The upper of a walking robot's left foot: it closes the foot round the ankle servo and stiffens the sole. Distances are from the floor point under the ankle.

- Sole: 2 mm thick, from 26.2 mm inward to 44.2 outward and from 75.2 in front to 48.2 behind. Four posts with screw holes end 14 mm up: 17 inward and 31 outward at 48 in front; 14 inward and 27 outward at 41 behind.
- Toe bumper, part of the sole: its face is 77 mm in front and centred 8 outward. It is 59 mm wide at the floor and 48 at its top, 8 mm up.
- Ankle: moving parts reach 29 mm to front and rear. When it rolls 30 degrees outward, a corner 24 mm wide comes down to 23 mm above the floor, 38 mm out.
- Ankle servo's cable: comes down from the leg behind the ankle, to a tie 33 mm outward, 24 behind and 20 up.
- Other foot: its half begins 31 mm inward.
- Ball: soft foam, 65 mm across, 12 g.
- The sole alone touches the floor. Load: 20 N on the foot, and kicks.
- 2,000 a year.

The sole should carry the robot, so the shell's rim ends 0.8 mm above the floor. Its outline is 74 x 127 mm and leaves 0.3 mm round the sole and 3 mm to the middle between the feet.

It is moulded in ABS with a 1.5 mm wall. The instep is 30 mm high at the ankle and slopes down to the toe. Above 20.5 mm the shell is open round the ankle, from 30.5 mm in front to 36 behind, where the servo's cable comes in. A notch in the outer edge goes down to the same height, so the rolling ankle's corner at 23 mm passes with about 2.5 mm to spare.

Four bosses hang from the top to meet the sole's posts at 14 mm. The 2.2 mm screws come from below, and they tie the sole to the shell at four places, which makes a box of the two. A notch at the toe lets the bumper through with 0.25 mm of gap, so a kick straight ahead against a wall lands on the sole. The ball curves away above the floor and meets the shell first, about 15 mm up; at 12 g of soft foam that is a light blow.

CAD program (CadQuery, mm):

```python
"""Left foot shell."""

import math
import cadquery as cq

WALL = 1.5
SMALL_PILOT = 1.7
DRAFT = math.tan(math.radians(1))
FOOT_PLAN = [(-28, -77, 11), (46, -77, 15), (46, 50, 15), (-28, 50, 11)]
FOOT_RIM, FOOT_TOP, TOE_X, TOE_H = 0.8, 30, 8, 8
FOOT_SCREWS, FOOT_SEAT = [(-17, -48), (31, -48), (-14, 41), (27, 41)], 14


def moved_in(corners, inset):
    """Corners (x, y, radius) of an anticlockwise outline, with its sides moved inward; inset may list one value a side."""
    count, out = len(corners), []
    insets = inset if isinstance(inset, (list, tuple)) else [inset] * count
    for k, (x, y, radius) in enumerate(corners):
        here = cq.Vector(x, y)
        a = (here - cq.Vector(*corners[k - 1][:2])).normalized()
        b = (cq.Vector(*corners[(k + 1) % count][:2]) - here).normalized()
        turn = a.cross(b).z
        spot = here + (b * insets[k - 1] - a * insets[k]) * (1 / turn)
        out.append((spot.x, spot.y, radius and max(radius - math.copysign(1, turn) * min(insets[k - 1], insets[k], key=abs), 0.3)))
    return out


def outline(path, corners, inset=0):
    """A closed wire on the workplane, with straight sides and rounded corners (x, y, radius)."""
    corners = moved_in(corners, inset)
    for k, (x, y, radius) in enumerate(corners):
        here = cq.Vector(x, y)
        a, b = ((cq.Vector(*corners[i % len(corners)][:2]) - here).normalized() for i in (k - 1, k + 1))
        half = a.getAngle(b) / 2
        start = here + a * (radius / math.tan(half))
        middle = here + (a + b).normalized() * (radius * (1 / math.sin(half) - 1))
        end = here + b * (radius / math.tan(half))
        path = path.lineTo(start.x, start.y) if k else path.moveTo(start.x, start.y)
        if radius:
            path = path.threePointArc((middle.x, middle.y), (end.x, end.y))
    return path.close()


def tiers(*levels):
    """A faceted solid through outlines at rising heights: (z, corners, inset)."""
    wires = [outline(cq.Workplane("XY", origin=(0, 0, z)), corners, inset).val() for z, corners, inset in levels]
    return cq.Workplane(obj=cq.Solid.makeLoft(wires, True))


def drafted(corners, z0, z1, degrees=1):
    """A prism that has the outline at z0 and narrows toward z1."""
    return tiers((z0, corners, 0), (z1, corners, abs(z1 - z0) * math.tan(math.radians(degrees))))


def across(corners, inset=0, half=120):
    """A side view (y, z, radius) drawn out along x."""
    return outline(cq.Workplane("YZ", origin=(-half, 0, 0)), corners, inset).extrude(2 * half)


def posts(spots, d, z0, z1, slope=DRAFT):
    """Drafted round posts, d across at z0 and widening up to z1."""
    cones = [cq.Solid.makeCone(d / 2, d / 2 + (z1 - z0) * slope, z1 - z0, cq.Vector(x, y, z0)) for x, y in spots]
    return cq.Workplane(obj=cq.Compound.makeCompound(cones))


def add_bosses(shell, spots, seat, form, pilot):
    """Screw bosses that hang from a shell's inside down to z = seat, cored up to the wall."""
    bosses = posts(spots, pilot + 2.6, seat, seat + 45, 0.7 * DRAFT).intersect(form(WALL / 2))
    pins = posts(spots, pilot + 0.1, seat, seat + 11 * pilot, -0.7 * DRAFT).intersect(form(WALL))
    return shell.union(bosses).cut(pins).cut(posts(spots, pilot + 0.7, seat, seat + 0.4, -1))


def foot_form(inset):
    instep = [(-90, -9, 0), (60, -9, 0), (60, FOOT_TOP, 0), (-33, FOOT_TOP, 20), (-90, 16, 0)]
    form = tiers(
        (FOOT_RIM - inset, FOOT_PLAN, inset),
        (12 - 0.2 * inset, FOOT_PLAN, inset + 0.3),
        (15.5 - 0.5 * inset, FOOT_PLAN, [0.85 * inset + v for v in (1.6, 1.3, 1.2, 0.8)]),
        (FOOT_TOP + 1, FOOT_PLAN, [1.2 * inset + v for v in (16, 10.5, 7, 5)]),
    ).intersect(across(instep, inset))
    top = form.faces().filter(lambda face: face.normalAt().z > 0.9)
    # the rim leaves out the two lines across the instep where its bend begins and ends
    return top.edges("(not |X) or <Y or >Y").fillet(3.5 - inset)


def ankle_opening():
    """Its outer notch lets the ankle's moving parts roll 30 degrees outward."""
    return drafted([(-40, -30.5, 0), (32.5, -30.5, 3), (32.5, -16, 2), (52, -10, 0), (52, 10, 0), (32.5, 16, 2), (32.5, 36, 3), (-40, 36, 0)], 20.5, 36, -3)


def toe_notch(play=0.25):
    corners = [(TOE_X - 30 - play, -1, 0), (TOE_X + 30 + play, -1, 0), (TOE_X + 24 + play, TOE_H + play, 5), (TOE_X - 24 - play, TOE_H + play, 5)]
    return outline(cq.Workplane("XZ", origin=(0, -66, 0)), corners).extrude(20)


part = foot_form(0).cut(foot_form(WALL)).cut(ankle_opening()).cut(toe_notch())
result = add_bosses(part, FOOT_SCREWS, FOOT_SEAT, foot_form, SMALL_PILOT)
```
